The control box of a welding positioner needs its back closed. Datum: the middle of the knee, x to the right seen from behind. Above the knee the outline is upright for 40 mm; below, it leans 9° forward for 189 mm.

The hood's sides are 282 mm apart inside. Its 2 mm top has holes for M4 at x = −119, 0 and 119, 34 mm in from the upright face. A chassis lip offers M4 threads at x = −110, 0 and 110, 177 mm down the slope.

Fit these: a mains inlet (27.5 × 47.5 mm opening, snaps into 2 mm sheet), a start button and two sockets (16 mm), a toggle switch (12 mm), a speed control (7 mm bush, locating tab 7.8 mm beside it) and two M4 earth studs. A screwdriver must reach a trimmer at x = −98, 163 mm down. About 20 W of heat has to escape. 200 a year.

One 2 mm sheet of DC01, laser-cut and bent twice, does the whole job: the inlet snaps into that thickness, and every opening is cut in the same pass as the outline.

The panel is 281.2 mm wide, 0.4 mm clear of the hood on each side. It bends 9° at the knee, and at the top a flange turns in under the hood. That flange has 5.4 mm holes for clinch nuts, because the hood's screws come from above and nobody can hold a nut inside. At the bottom, 4.5 mm clearance holes meet the lip's threads.

Speed, direction and start sit in the upper row, the sockets and inlet in the lower one, so cords hang below the knobs. A 3 mm hole takes the speed control's tab and stops it turning. Eight slots of 40 × 4 mm give about 1,250 mm² for warm air. The trimmer has its own 5 mm hole.

The model, in CadQuery:

```python
"""Rear panel, drawn where it sits in the positioner: the middle of the knee is at (0, 363, 212), y points to the rear, z up, and x to the left seen from behind.
PANEL is the brief's datum, with x to the right, y up the slope and z out of the box."""

import math
import cadquery as cq

SHEET = 2
CLEAR = {3: 3.4, 4: 4.5, 5: 5.5, 6: 6.6, 8: 9, 10: 10.5}  # clearance holes by thread
SIDE_X = 143  # half the hood's width outside
CORNER_GAP = 0.4
BOX_REAR = 363
BOX_BOTTOM = 25
BOX_TOP = 252
BOX_KNEE = 212
BOX_SLOPE = 9
BOX_IN = SIDE_X - SHEET
TOP_SCREWS = [(x, 329) for x in (-119, 0, 119)]
PANEL_L, PANEL_FLANGE_Y = 188, 318
CLINCH = {4: (5.4, 7.9, 2), 6: (8.7, 11, 4)}  # shank, body, height
BOARD_AT = (80, 240)
BOARD_T = 1.6
STANDOFF_L = 16
TRIMMER_AT, TRIMMER_HOLE = (17.9, 42.3, 8.8), 5  # the screw of the load trimmer on the board; it is set through the rear panel
VENT_L, VENT_W, VENT_PITCH, VENTS = 40, 4, 10, 8
INLET_AT, SPEED_AT, DIRECTION_AT, START_AT = (-5, -100), (-90, -45), (-40, -45), (5, -40)
STOP_SOCKET_AT, PEDAL_SOCKET_AT, PANEL_VENTS = (-90, -105), (-50, -105), (85, -50)
PANEL_EARTHS = [(60, -120), (85, -120)]
PANEL_SCREWS = [(x, -177) for x in (-110, 0, 110)]
INLET_CUT, SOCKET_HOLE, POT_HOLE, POT_TAB, TOGGLE_HOLE = (27.5, 47.5), 16.2, 7.3, 7.8, 12.2  # IEC 60320 C14; GX16
PANEL = cq.Plane(
    origin=(0, BOX_REAR, BOX_KNEE),
    xDir=(-1, 0, 0),
    normal=(0, math.cos(math.radians(BOX_SLOPE)), -math.sin(math.radians(BOX_SLOPE))),
)

t, half, narrow = SHEET, BOX_IN - CORNER_GAP, BOX_IN - SHEET - CORNER_GAP
setback = 2 * t * math.tan(math.radians(BOX_SLOPE / 2))
low, high, length = BOX_KNEE + setback, BOX_TOP - 3 * t, PANEL_L - setback


def on_bend(z, radius, angle):
    """The (y, z) of a point on a bend whose centre is at height z; the angle is from the rear, upward."""
    a = math.radians(angle)
    return BOX_REAR - 2 * t + radius * math.cos(a), z + radius * math.sin(a)


# upright wall, knee and slope
walls = (
    cq.Workplane("YZ")
    .moveTo(BOX_REAR, high)
    .lineTo(BOX_REAR, low)
    .threePointArc(on_bend(low, 2 * t, -BOX_SLOPE / 2), on_bend(low, 2 * t, -BOX_SLOPE))
    .polarLine(length, -90 - BOX_SLOPE)
    .polarLine(t, 180 - BOX_SLOPE)
    .lineTo(*on_bend(low, t, -BOX_SLOPE))
    .threePointArc(on_bend(low, t, -BOX_SLOPE / 2), (BOX_REAR - t, low))
    .lineTo(BOX_REAR - t, high)
    .close()
    .extrude(half, both=True)
    .edges(cq.selectors.ParallelDirSelector(PANEL.zDir))
    .fillet(2)
)

# top flange with its bend
flange = (
    cq.Workplane("YZ")
    .moveTo(BOX_REAR, high)
    .threePointArc(on_bend(high, 2 * t, 45), on_bend(high, 2 * t, 90))
    .lineTo(PANEL_FLANGE_Y, high + 2 * t)
    .lineTo(PANEL_FLANGE_Y, high + t)
    .lineTo(*on_bend(high, t, 90))
    .threePointArc(on_bend(high, t, 45), (BOX_REAR - t, high))
    .close()
    .extrude(narrow, both=True)
    .edges("|Z")
    .fillet(3)
)

panel = (
    walls.union(flange)
    .copyWorkplane(cq.Workplane("XY", origin=(0, 0, BOX_TOP - t)))
    .pushPoints(TOP_SCREWS)
    .hole(CLINCH[4][0], t)
)

screw_x = BOARD_AT[0] + TRIMMER_AT[0]
screw_z = BOX_BOTTOM + STANDOFF_L + BOARD_T + TRIMMER_AT[2]
trimmer = (-screw_x, (screw_z - BOX_KNEE) / math.cos(math.radians(BOX_SLOPE)))
inlet = cq.Sketch().rect(*INLET_CUT).vertices().fillet(1.5)

panel = (
    panel.copyWorkplane(cq.Workplane(PANEL))
    .pushPoints(PANEL_SCREWS)
    .hole(CLEAR[4], t)
    .pushPoints(PANEL_EARTHS)
    .hole(4, t)
    .pushPoints([trimmer])
    .hole(TRIMMER_HOLE, t)
    .pushPoints([INLET_AT])
    .placeSketch(inlet)
    .cutBlind(-t)
    .pushPoints([START_AT, STOP_SOCKET_AT, PEDAL_SOCKET_AT])
    .hole(SOCKET_HOLE, t)
    .pushPoints([DIRECTION_AT])
    .hole(TOGGLE_HOLE, t)
    .pushPoints([SPEED_AT])
    .hole(POT_HOLE, t)
    .pushPoints([(SPEED_AT[0] + POT_TAB, SPEED_AT[1])])
    .hole(3, t)
    .center(*PANEL_VENTS)
    .rarray(VENT_PITCH, 1, VENTS, 1)
    .slot2D(VENT_L, VENT_W, 90)
    .cutBlind(-t)
)

result = panel
```
